- Mounts the lifting motor on top of a pipette module's column. Each robot has a left and a right module, which mirror each other.
- Datum: centre of the column's 30 x 90 mm outline, at its top end; y to the rear, z up.
- Column, below: an open channel, with a wall at least 3.5 mm thick on the side away from the other module and 7 mm lips at front and rear. The rear lip runs 12 mm past the outline toward the other module. M3 threads in the lips at x = 0, y = ±41.5.
- Carriage, behind: a flat plate that the column's rear face, at y = 45, is screwed to. It reaches up past this part.
- Motor, above: 35 mm square, axis at x = 0, y = 18; pilot 22 x 2 mm; M3 threads 4 mm deep on a 26 mm square.
- Cable bracket, on top: two M3 screws 8 mm from the centre line toward the other module, at y = -22.3 and -32.3. Its upright stands 18 mm from the centre line and needs support up to there.
- Slide, below: at the top of its stroke its screw heads stop against this part.
- Load: 80 N along the screw when tips are pressed on, 196 N when the motor stalls.
- Make 300 a year.

Two mirrored modules need this plate, and a symmetrical one serves both. The threads for the cable bracket are therefore repeated on each side of the centre line, at the cost of two spare holes.

It is a flat 6061 plate, 36 x 89.5 x 5 mm, milled and anodised. The 36 mm width supports the bracket out to 18 mm and holds the 35 mm motor. A 22.1 mm hole centres the motor's pilot in the plate. The 3.4 mm holes for the column screws leave 0.2 mm of play each way, so these two are tightened with the slide near the top, where its nut sets the lead screw in line.

The rear edge lies 0.5 mm in front of the column's rear face. If it were flush, with that play it could stand 0.2 mm proud and hold the column off the carriage. Set back, it stays at least 0.3 mm clear, which is enough for the milling tolerances.

The motor's four M3 screws come from below. They are countersunk, because the outer two lie over the column's wall and the slide stops against this face, so it must stay flat. With 8 mm screws the 5 mm plate leaves 3 mm of thread in the motor's 4 mm holes.

The motor sits off centre, so the rear column screw takes 141 N of the 196 N. At the pilot hole that gives at most 141 x 23.5 / 58 = 57 MPa, about a fifth of the yield strength.

The part in build123d (millimetres):

```python
"""Motor plate."""

from build123d import *

DOWN = (0, 0, -1)
UP = (0, 0, 1)
SIDES, CUT = (-1, 1), Mode.SUBTRACT
ON, UNDER = (Align.CENTER, Align.CENTER, Align.MIN), (Align.CENTER, Align.CENTER, Align.MAX)
CLEAR = {2.5: 2.9, 3: 3.4, 4: 4.5, 5: 5.5, 8: 9}  # clearance holes
PLATE = 8
NEMA_14 = (35, 52, 26, 3, 4)
COLUMN_D = 90
CAP_T = 5
LIP = 7
Z_SCREW_Y = 18
CAP_HOLES = [(0, s * (COLUMN_D - LIP) / 2) for s in SIDES]
LOOP_Y = 27.3
MOTOR_PLATE_W = 36
REAR_GAP = 0.5  # keeps the rear edge off the carriage, within the play of the column screws
RIBBON_HOLES = [(-8, s * 5 - LOOP_Y) for s in SIDES]


def seat(point, way, across=None):
    """A place whose z axis points along way."""
    return Plane(point, x_dir=across, z_dir=way).location


def flat(z, points, way=UP):
    return [seat((x, y, z), way) for x, y in points]


def corners(w, h, at=(0, 0)):
    return [(at[0] + a * w / 2, at[1] + b * h / 2) for a in SIDES for b in SIDES]


def drill(places, d, depth=PLATE):
    with Locations(*places):
        Cylinder(d / 2, depth, align=UNDER, mode=CUT)


def countersink(places, d, depth):  # for ISO 10642 heads
    drill(places, CLEAR[d], depth)
    with Locations(*places):
        Cone(d / 2, 1.12 * d, 0.62 * d, align=UNDER, mode=CUT)


with BuildPart() as p:
    with Locations((0, -REAR_GAP / 2, 0)):
        Box(MOTOR_PLATE_W, COLUMN_D - REAR_GAP, CAP_T, align=ON)
    drill(flat(CAP_T, [(0, Z_SCREW_Y)]), 22.1)
    drill(flat(CAP_T, CAP_HOLES), CLEAR[3])
    drill(flat(CAP_T, [(s * x, y) for s in SIDES for x, y in RIBBON_HOLES]), 3)
    countersink(flat(0, corners(NEMA_14[2], NEMA_14[2], (0, Z_SCREW_Y)), DOWN), 3, CAP_T)

result = p.part
```
